Inner half of a cabinet door that drops forward 85° and must shut out light. Measure out from the door frame's face, up along it from the deck, and sideways from the centre.

- Pivots: 6 mm shoulder screws with M4 thread, 16 mm out and 11 mm up. They sit in ears whose inner faces are 269.6 mm apart; a 0.8 mm washer goes on each side.
- A foam ring on the frame, 6.5 mm thick, is to be squeezed to 4.5 mm. It reaches from 22 to 223 mm up.
- A 20 N magnet, 4.5 mm high, holds the door at 199 mm up.
- At the same height, 45 mm to the right, a 4 mm pin must reach 6.3 mm behind the frame's face to press an interlock.
- The outer shell is 264.6 mm wide, from 4 to 225 mm up. Its front is 24 mm out at the ends and bows to 30.3 mm.
- Two stays hold the open door by lugs on its back, 95 mm up. A hand's 50 N on its edge pulls each with 75 N.
- Hands touch its edges. 300 a year.

Foam, magnet and pivots all refer to this part, so it is a simple tray: a flat back with two side walls bent forward. Its back lies 4.5 mm from the frame, where it squeezes the foam by 2 mm and touches the magnet. DC01 steel lets the back itself serve as the magnet's keeper. The 1.21 mm sheet is laser-cut and bent twice, which suits 300 a year.

The tray is 267 mm wide and leaves 1.3 mm to each ear, enough for the 0.8 mm washer. Clinch nuts in the side walls take the pivot screws, since nothing can be held from inside once the shell is on.

The lower edge starts 4 mm up. Its rear corner lies 13.5 mm from the pivot, and the pivot is 16 mm out, so the corner passes the frame with 2.5 mm to spare as the door drops.

The side walls' front edges follow the shell's curve, which closes the box for welding. The interlock pin is a clinched stud in a 4 mm hole. Outer cut edges are broken 0.3 mm for the hands.

The model, in CadQuery:

```python
"""Door liner."""

import cadquery as cq

T = 1.21
BEND = 1.5
EDGE_BREAK = 0.3  # brushed on the panels whose cut edges a hand meets
SEAL_GAP = 4.5
M4_CLINCH = 5.4
DOOR_HALF, DOOR_LOW, DOOR_HIGH, DOOR_FACE, DOOR_PEAK, DOOR_RADIUS = 133.5, 4, 225, 24, 36, 960
DOOR_MID = (DOOR_LOW + DOOR_HIGH) / 2
PIVOT = (16, 11)
CATCH_HIGH = 199

outline = (
    cq.Sketch()
    .polygon([
        (SEAL_GAP, DOOR_LOW),
        (DOOR_FACE, DOOR_LOW),
        (DOOR_PEAK, DOOR_MID),
        (DOOR_FACE, DOOR_HIGH),
        (SEAL_GAP, DOOR_HIGH),
        (SEAL_GAP, DOOR_LOW),
    ])
    .vertices(">>X[-2]")
    .fillet(BEND + T)
    .reset()
    .vertices(">X")
    .fillet(DOOR_RADIUS + T)
    .reset()
)

cavity = (
    cq.Workplane("XY", origin=(SEAL_GAP + T, 0, -DOOR_LOW))
    .box(DOOR_PEAK, 2 * (DOOR_HALF - T), 2 * DOOR_HIGH, centered=(False, True, False))
    .edges("|Z and <X")
    .fillet(BEND)
)

liner = (
    cq.Workplane("XZ", origin=(0, DOOR_HALF, 0))
    .placeSketch(outline)
    .extrude(2 * DOOR_HALF)
    .edges("|Z and <X")
    .fillet(BEND + T)
    .cut(cavity)
)

# Both rims of the panel's cut faces; the round holes are cut later and stay sharp for the nuts and the stud clinched into them.
liner = (
    liner.edges("not |Z")
    .filter(lambda edge: edge.Length() > T + 0.01)
    .chamfer(EDGE_BREAK)
)

pivots = (
    cq.Workplane("XZ")
    .center(*PIVOT)
    .circle(M4_CLINCH / 2)
    .extrude(DOOR_HALF + T, both=True)
)
switch_pin = cq.Workplane("YZ").center(45, CATCH_HIGH).circle(4 / 2).extrude(12)

result = liner.cut(pivots).cut(switch_pin)
```
